Two satellite antennas stand on round plates behind the top corners of a mower's roll bar. Each plate is welded to the bar along one short edge only, and needs support from below.

Datum: rear face of the roll bar, just under the plate. The bar leans 12° forward from upright.

- Plate: level, 4 mm steel, 150 mm in diameter, its centre 54 mm behind the bar.
- The antenna's nut and lead, under the plate's centre, need a clear radius of 15 mm.
- The support runs straight back, on a line 30 mm inboard of the plate's centre.
- Load: a branch pressing down with 200 N at the plate's rim, 130 mm behind the bar.
- Welded to bar and plate, then powder coated.
- 40 a year.

Held only at its welded edge, about 103 mm long, the 4 mm plate would take the branch's 26 Nm at about 95 MPa. It would tip the antenna by some 0.4° and spring back, but that one weld would take every knock. A short beam under it, welded to the roll bar, takes the load instead.

I saw it from 25 × 15 × 2 mm box section in S235, laid flat. The 25 mm width gives a good seat for the plate and still keeps 17.5 mm from the plate's centre, clear of the nut. The 15 mm height is enough: 200 N at 130 mm is 26 Nm, and on a section modulus of 558 mm³ that makes 47 MPa, even if the plate's own weld carries nothing.

It is about 118 mm long, which brings it close to the plate's rear rim. The front end is sawn to the bar's 12° lean, so it meets the bar without a gap and can be welded all round before the plate goes on. The plate's edge comes right above the top bead, so its underside must be ground to a 3 mm chamfer there, or it won't sit flat. The rear end is square. With no holes or bends, the same piece serves both sides.

The model, in build123d:

```python
"""Antenna arm. Under the plate, from the hoop's rear face, which passes through the origin."""

import math
from build123d import *

POST_X = -98
HINGE_Z = 1245
HOOP_LEAN = 12
HOOP = 50.8
ANTENNA_Z = 1826
ANTENNA_ARM = (25, 15, 2)
ANTENNA_ARM_X = -120


def tan(degrees):
    return math.tan(math.radians(degrees))


def rounded_wire(points, radii, closed):
    """Straight runs between the points, with an arc at each point that has a radius."""
    points, edges, ends = [Vector(p) for p in points], [], []
    for k, (p, r) in enumerate(zip(points, radii)):
        if r:
            a, b = (points[k - 1] - p).normalized(), (points[(k + 1) % len(points)] - p).normalized()
            half = math.acos(a.dot(b)) / 2
            ends.append((p + a * (r / math.tan(half)), p + (a + b).normalized() * (r / math.sin(half) - r), p + b * (r / math.tan(half))))
        else:
            ends.append((p,))
    for k, end in enumerate(ends):
        if len(end) == 3:
            edges.append(Edge.make_three_point_arc(*end))
        following = ends[(k + 1) % len(ends)][0]
        if (closed or k < len(ends) - 1) and (following - end[-1]).length > 1e-6:
            edges.append(Edge.make_line(end[-1], following))
    return Wire(edges)


def outline(points, plane=Plane.XY):
    """A face on the plane through corners (x, y) or (x, y, radius)."""
    if sum(a[0] * b[1] - a[1] * b[0] for a, b in zip(points, [*points[1:], points[0]])) < 0:
        points = points[::-1]
    return plane * Face(rounded_wire([p[:2] for p in points], [p[2] if len(p) > 2 else 0 for p in points], True))


def oblong(x0, y0, x1, y1, r=0, plane=Plane.XY):
    return outline([(x0, y0, r), (x1, y0, r), (x1, y1, r), (x0, y1, r)], plane)


def box_section(w, h, wall, plane=Plane.XY):
    return oblong(-w / 2, -h / 2, w / 2, h / 2, 2 * wall, plane) - oblong(wall - w / 2, wall - h / 2, w / 2 - wall, h / 2 - wall, wall, plane)


def hoop_back(z):
    """The x of the hoop's rear face at that height."""
    return POST_X + (z - HINGE_Z) * tan(HOOP_LEAN) - HOOP / 2 / math.cos(math.radians(HOOP_LEAN))


with BuildPart() as part:
    extrude(box_section(*ANTENNA_ARM, Plane.YZ.offset(10)), ANTENNA_ARM_X - hoop_back(ANTENNA_Z - ANTENNA_ARM[1] / 2) - 10)
    split(bisect_by=Plane((0, 0, 0), z_dir=(-1, 0, tan(HOOP_LEAN))))

result = part.part
```
